A drone's control surfaces turn in hinge eyes, each with an 8 mm shank 20 mm long that must plug into a hollow spar without play and come out again for service. The spar is a 20 x 20 mm aluminium tube with 1 mm walls, bored 13 mm through front and rear walls on its middle; a 7.5 mm hole in the wall below, midway along the shank, admits an M4 cap screw (head 7 across, 4 high) that threads into the shank. A stalled servo pulls along the shank with up to 550 N, air loads push across it with about 50 N at 25 mm from the spar's face, and 1,080 places a year need this fit, outdoors.

Two 1 mm walls alone would hold the shank on narrow edges that soon wear and rattle. A sleeve through both walls carries it over its full 20 mm.

I turn it from 6061, the same metal family as the spar, so damp causes no corrosion between them. The outside is 12.95 mm, a sliding fit in the 13 mm holes with a film of adhesive. The bore is reamed to 8.05 mm, so the shank plugs in by hand. Both ends are chamfered 0.5 mm to lead in.

A 4.3 mm cross hole passes the M4 screw, which draws the shank against the bore and takes out the last play. Its head needs a flat seat, so a spot 10 x 8 mm is milled 5.5 mm from the axis. That leaves almost 1.5 mm of wall under the head. The head's top reaches 9.5 mm, still inside the spar's 10.

The model, in CadQuery:

```python
"""Eye sleeve. Bonded into both webs of the cove spar, it bears the eye's shank over its whole length. The screw's head sits on its flat.
z runs forward along the shank from the spar's rear face, and x points down, to the screw's head."""

import cadquery as cq

COVE = 20
EYE_SLEEVE = (12.95, 8.05)
SLEEVE_FLAT = 5.5
SLEEVE_SPOT = (10, 8)

sleeve = (
    cq.Workplane("XY")
    .circle(EYE_SLEEVE[0] / 2)
    .circle(EYE_SLEEVE[1] / 2)
    .extrude(COVE)
    .faces("<Z or >Z")
    .edges()
    .chamfer(0.5)
)

spot = (
    cq.Workplane("YZ", origin=(SLEEVE_FLAT, 0, COVE / 2))
    .slot2D(*SLEEVE_SPOT, angle=90)
    .extrude(5)
)
screw_hole = (
    cq.Workplane("YZ", origin=(0, 0, COVE / 2))
    .circle(4.3 / 2)
    .extrude(8, both=True)
)

result = sleeve.cut(spot).cut(screw_hole)
```
